Two pistons in each damper need a sliding ring that keeps metal off the steel bore and limits leakage past them. The bore is 43 mm; each piston is 42.5 mm across, with a groove 7 mm wide whose floor is 40.44 mm in diameter. The ring has to be fitted over the piston's edge by hand. It runs in oil, or on an oil film beside nitrogen, from -40 to 120 °C at up to 2 m/s, and at two per damper 8,000 are used each year.

Bronze-filled PTFE slides well in oil and bears the heat, but it grows far more than steel. That sets the clearances.

The ring is 1.25 mm thick, fills the groove from its floor and measures 42.94 mm outside, so it stands proud of the piston and touches the bore first. It has one straight slit of 1.5 mm. From 20 to 120 °C its 131 mm mean circumference grows about 131 × 0.0001 × 100 = 1.3 mm, which the slit takes up. Across the groove it is 6.8 mm wide, with 0.2 mm to spare.

The slit and the thin section also let it open over the piston's edge. It is turned from PTFE tube, parted off and slit.

CAD program (OpenSCAD, mm):

```openscad
// Piston band.

$fn = 192;

BORE = 43;
PLAY = 0.06;  // of the ring in the bore, on the diameter

// gap and play let it grow in hot oil
BAND_W = 7;
BAND_T = 1.25;
BAND_GAP = 1.5;
BAND_PLAY = 0.2;

module ring() {
    difference() {
        circle(d = BORE - PLAY);
        circle(r = (BORE - PLAY) / 2 - BAND_T);
    }
}

module gap() {
    translate([BORE / 2, 0])
        square([4 * BAND_T, BAND_GAP], center = true);
}

linear_extrude(height = BAND_W - BAND_PLAY)
    difference() {
        ring();
        gap();
    }
```
